In a cam-driven gripper, one cross pin passes the cam's force from the arm to the housing. Distances count outward from the mid-plane, and both sides are alike.

- Centre: a needle bearing in the rod end, 12 mm under its needles and 10 mm long. It pushes the pin with up to 1,005 N.
- 5.8 to 14.4 mm: an arm plate with a 12.04 mm cam slot, in which the pin rolls. Each plate presses with 1,750 N over 8 mm of width, at worst on a convex flank of 19 mm radius.
- 14.9 to 22.9 mm: a guide roller's needle bearing, 8 mm under its needles. The roller's closed floor is at 24.4 mm. A cover plate on the housing, 0.2 mm beyond the roller's outer end, keeps the roller on.
- The needle bearings have no inner rings. All are greased.
- The pin must go in from one side.
- 600 a year, three million cycles each.

The pin is at once the inner race of three bearings and the roller of the cam, so hardness comes first. On the convex flank, 1,750 N over 8 mm make about 1,300 MPa. I use 100Cr6, turned, hardened through, and ground on body and journals in one holding. That holding is between centres: with plain ends the pin would be chucked by one journal, and turned round to grind that one. Each 7 mm end face thus has a 60° centre hole, 1.6 mm across with a 3.35 mm mouth and 3.5 mm deep.

The body is 12 mm across and 28.8 mm long, to the arm plates' outer faces. The journals are 8 mm. The roller's force acts 4.5 mm outside the journal's root, so bending there is 1,750 × 4.5/50 = 157 MPa. A 0.5 mm fillet eases that corner and ends where the bearing begins.

Overall length is 48.6 mm, which leaves 0.1 mm to each roller's floor. The rollers thus keep the pin in place, and it needs no clip or groove. Chamfered ends help it through slots and bearing.

The model, in FreeCAD:

```python
"""Drive pin. Ground h5: it is the inner race of three needle bearings, and the cam's roller."""

import FreeCAD as App
import Part
from FreeCAD import Vector

LEAD = 0.5  # lead-in of bores and spigots
SMALL_LEAD = 0.3
SLOT_W = 29
SIDE_PLAY = 0.1
ARM_W = SLOT_W - 2 * SIDE_PLAY
PIN_D = 12
JOURNAL_D = 8
JOURNAL_ROOT = 0.5
CENTRE_D, CENTRE_MOUTH, CENTRE_DEPTH = 1.6, 3.35, 3.5  # 60° centre holes, to grind body and journals in one holding
CUP_L = 8
POCKET_L = 1.5
ROLLER_Y = ARM_W / 2 + JOURNAL_ROOT
PIN_END = ROLLER_Y + CUP_L + POCKET_L - SIDE_PLAY


def half_section(*corners):
    """The section of a round piece about Z, from (diameter, z) corners."""
    points = [Vector(d / 2, 0, z) for d, z in corners]
    return Part.Face(Part.makePolygon(points + points[:1]))


def journal(body_d, shoulder, end):
    """The (diameter, z) corners of a pin's journal for an HN0808, from the body's chamfer to the end."""
    return [(body_d, shoulder - SMALL_LEAD), (body_d - 2 * SMALL_LEAD, shoulder), (JOURNAL_D, shoulder), (JOURNAL_D, end - LEAD), (JOURNAL_D - 2 * LEAD, end), (0, end)]


def centre_hole(end):
    """The (diameter, z) corners of a centre hole, from its mouth to the drill's 120° point."""
    cone, point = (CENTRE_MOUTH - CENTRE_D) / 2 * 3**0.5, CENTRE_D / 2 / 3**0.5
    return [(CENTRE_MOUTH, end), (CENTRE_D, end - cone), (CENTRE_D, end - CENTRE_DEPTH + point), (0, end - CENTRE_DEPTH)]


def journal_roots(part, *levels):
    return [edge for edge in part.Edges if isinstance(edge.Curve, Part.Circle) and abs(edge.Curve.Radius - JOURNAL_D / 2) < 1e-6 and any(abs(edge.Curve.Center.z - z) < 1e-6 for z in levels)]


end = [*journal(PIN_D, ARM_W / 2, PIN_END)[:-1], *centre_hole(PIN_END)]
part = half_section(*[(d, -z) for d, z in end[::-1]], *end).revolve(Vector(0, 0, 0), Vector(0, 0, 1), 360)
part = part.makeFillet(JOURNAL_ROOT, journal_roots(part, -ARM_W / 2, ARM_W / 2))

result = part
Part.show(result)
```
